Carries a sanding pad on a 1.5 mm radius orbit at 10,000 rpm and collects its dust. Datum: underside centre; mm.
- Spindle: 17 collar at Z 0, oblong pilot 11 x 8 standing 4 high; M5 screw from above with a 15 washer.
- Four rubber posts at (±18, ±36.5): 8 across, ends at Z 4.5, M3 threads. At assembly they stand up to 2 off.
- Pad: stiff back 74.7 x 126.7 x 1.5 under a 78.1 x 130.1 foam, which starts at Z 11.5. Four M4 screws at (±18.8, ±45.6). Its 46 dust holes spread over ±33 by ±58.
- Two seals rub the underside: a felt ring within radius 29, and a lip outside ±26.5 by ±50 (±51.2 within X ±12). Dust leaves between them.
- 50 N on any corner; little sag, little mass.
- 200 a year.

Sag and orbiting mass pull against each other, so this is a ribbed tray, milled from 6061-T6. Nylon would be far too soft, and a casting tool is hard to repay at 200 a year.

The floor is 1.2 mm and the ribs 1.6 mm. Two spines run from end to end and take the 4.5 mm hub between them. Most ribs stop at 6.5 mm, so dust crosses above them. A few run on to 10 mm and carry the pad's back in its recess.

Four windows of 10.4 x 20 mm, centred at Y ±41, drain the tray between felt and lip; neither seal meets their edges. The underside is hard-anodised against rubbing.

Each post seat shares a land with a pad-screw boss. A 12 mm funnel catches a post that stands 2 mm off and leads it into the 8.3 mm seat. The sides lean out 16 degrees, from 71.5 to 78.1 mm wide, to meet the foam.

The part in CadQuery (millimetres):

```python
"""Platen. A ribbed aluminium tray: the dust of all 46 holes gathers in it and leaves by four windows. Felt and skirt run on its hard-anodised underside."""

import math
import cadquery as cq

HEIGHT = 117
LEAD_IN = 0.5
CLEARANCE = {2: 2.2, 2.2: 2.5, 3: 3.4, 4: 4.5, 5: 5.3, 8: 9}
FLANGE_T = 6
PLATE_T = 5
Z_HOUSING = FLANGE_T + PLATE_T
HOUSING_H = 71
PAD_W, PAD_L, PAD_R, PAD_LEAN = 81, 133, 3.5, 16
HOOK_T, FOAM_T = 2, 5
BACK_T = 1.5
PAD_SCREW = (4, 8)
PAD_SCREW_AT = (18.8, 45.6)
Z_FOAM = HEIGHT - HOOK_T - FOAM_T
PLATEN_H = 11.5
PLATEN_FLOOR, PLATEN_WALL, PLATEN_LIP, PLATEN_RIB_T, LOW_RIB_H, POCKET_R = 1.2, 1.2, 1.4, 1.6, 6.5, 3.2
HUB_L, HUB_H, HUB_WELL_D = 20, 4.5, 16
SPINE_X, SPINE_HIGH_L, MIDDLE_RIB_Y = 12, 52, (12, 54)  # two spines run from end to end and take the hub between them
LAND_X, LAND_Y, LAND_R, PAD_BOSS_D = 24.5, (30, 50), 5.5, 8  # each land carries a post and a pad screw
WINDOW_L, WINDOW_Y = 20, 41
Z_PLATEN = Z_FOAM - PLATEN_H
SPINDLE_PILOT_L = 11
SPINDLE_PILOT_W = 8
WALL = 2
Z_SHROUD = Z_HOUSING + HOUSING_H
POST_AT = (18, 36.5)
POST_L = 16
FUNNEL_D, FUNNEL_ANGLE, POST_SEAT_D = 12, 60, 8.3  # catches an upright post 2 mm off its seat and leans it in
END_T = 1.5
POST_SCREW = (3, 6)
Z_POST_FOOT = Z_SHROUD + WALL
Z_POST_TOP = Z_POST_FOOT + POST_L + 2 * END_T
FUNNEL_H = (FUNNEL_D - POST_SEAT_D) / 2 / math.tan(math.radians(FUNNEL_ANGLE / 2))


def four(x, y, about=(0, 0)):
    """A point and its mirror images, in order round the middle."""
    return list(dict.fromkeys((about[0] + i * x, about[1] + j * y) for i, j in ((1, 1), (-1, 1), (-1, -1), (1, -1))))


def pad_inset(depth):
    """How far the leaning sides have come in, so deep under the hook face."""
    return depth * math.tan(math.radians(PAD_LEAN))


def pad_outline(inset=0.0, radius=PAD_R):
    return cq.Sketch().rect(PAD_W - 2 * inset, PAD_L - 2 * inset).vertices().fillet(radius)


POSTS = four(*POST_AT)
BACK_INSET = pad_inset(FOAM_T) + PLATEN_LIP


def spindle_pilot():
    """Oblong: it centres the platen and keeps the spindle from turning in it."""
    return cq.Workplane("XY").slot2D(SPINDLE_PILOT_L, SPINDLE_PILOT_W).extrude(HUB_H)


def platen_inset(z):
    """How far the platen's sides lie inside the pad's, so high above its underside."""
    return pad_inset(FOAM_T + PLATEN_H - z)


def back_seat():
    return pad_outline(BACK_INSET, PAD_R - PLATEN_LIP)


def dust_room():
    """Above the low ribs. The high ribs and the screw bosses stand in it and carry the pad."""
    return (
        pad_outline(platen_inset(LOW_RIB_H) + PLATEN_WALL, POCKET_R)
        .push(four(SPINE_X, 0))
        .slot(SPINE_HIGH_L - PLATEN_RIB_T, PLATEN_RIB_T, 90, mode="s")
        .push(four(0, sum(MIDDLE_RIB_Y) / 2))
        .slot(MIDDLE_RIB_Y[1] - MIDDLE_RIB_Y[0] - PLATEN_RIB_T, PLATEN_RIB_T, 90, mode="s")
        .push(four(*PAD_SCREW_AT))
        .circle(PAD_BOSS_D / 2, mode="s")
    )


def deep_pockets():
    """Two in each quarter, one on each side of the spine."""
    x, y = (size / 2 - platen_inset(PLATEN_FLOOR) - PLATEN_WALL for size in (PAD_W, PAD_L))
    rib, (near, far) = PLATEN_RIB_T / 2, LAND_Y
    inner, outer = SPINE_X - rib, SPINE_X + rib
    depth = LOW_RIB_H - PLATEN_FLOOR
    inner_pocket = (
        cq.Workplane("XY", origin=(0, 0, PLATEN_FLOOR))
        .polyline([(rib, HUB_L / 2), (inner, HUB_L / 2), (inner, y), (rib, y)])
        .close()
        .extrude(depth)
        .edges("|Z")
        .fillet(POCKET_R)
    )
    outer_pocket = (
        cq.Workplane("XY", origin=(0, 0, PLATEN_FLOOR))
        .polyline([(outer, rib), (x, rib), (x, y), (outer, y), (outer, far), (LAND_X, far), (LAND_X, near), (outer, near)])
        .close()
        .extrude(depth)
        .edges("|Z")
        .filter(lambda e: abs(e.Center().x - LAND_X) < 0.01)
        .fillet(LAND_R)
        .edges("|Z and (<X or >X)")
        .fillet(POCKET_R)
    )
    return inner_pocket.union(outer_pocket).mirror("XZ", union=True).mirror("YZ", union=True)


def dust_windows():
    window = cq.Sketch().rect(SPINE_X - PLATEN_RIB_T, WINDOW_L).vertices().fillet(POCKET_R)
    return cq.Workplane("XY").pushPoints(four(SPINE_X / 2, WINDOW_Y)).placeSketch(window).extrude(PLATEN_FLOOR)


def post_seat():
    top = Z_POST_TOP - Z_PLATEN
    return (
        cq.Workplane("XZ")
        .polyline([(0, 0), (FUNNEL_D / 2, 0), (POST_SEAT_D / 2, FUNNEL_H), (POST_SEAT_D / 2, top), (0, top)])
        .close()
        .revolve(360, (0, 0, 0), (0, 1, 0))
    )


seat = PLATEN_H - BACK_T
part = (
    cq.Workplane("XY")
    .placeSketch(
        pad_outline(platen_inset(0)),
        pad_outline(platen_inset(PLATEN_H)).moved(cq.Location(cq.Vector(0, 0, PLATEN_H))),
    )
    .loft(ruled=True)
    .cut(cq.Workplane("XY", origin=(0, 0, seat)).placeSketch(back_seat()).extrude(BACK_T))
    .cut(cq.Workplane("XY", origin=(0, 0, LOW_RIB_H)).placeSketch(dust_room()).extrude(seat - LOW_RIB_H))
    .cut(deep_pockets())
    .cut(dust_windows())
    .cut(cq.Workplane("XY", origin=(0, 0, HUB_H)).circle(HUB_WELL_D / 2).extrude(PLATEN_H))
    .cut(spindle_pilot())
)
part = (
    part.faces("<Z")
    .edges(cq.selectors.BoxSelector((-SPINDLE_PILOT_L, -SPINDLE_PILOT_L, -1), (SPINDLE_PILOT_L, SPINDLE_PILOT_L, 1)))
    .chamfer(LEAD_IN)
)

for x, y in POSTS:
    part = part.cut(post_seat().translate((x, y, 0)))

result = (
    part
    .cut(cq.Workplane("XY").pushPoints(POSTS).circle(CLEARANCE[POST_SCREW[0]] / 2).extrude(PLATEN_H))
    .cut(cq.Workplane("XY").pushPoints(four(*PAD_SCREW_AT)).circle(PAD_SCREW[0] / 2).extrude(PLATEN_H))
)
```
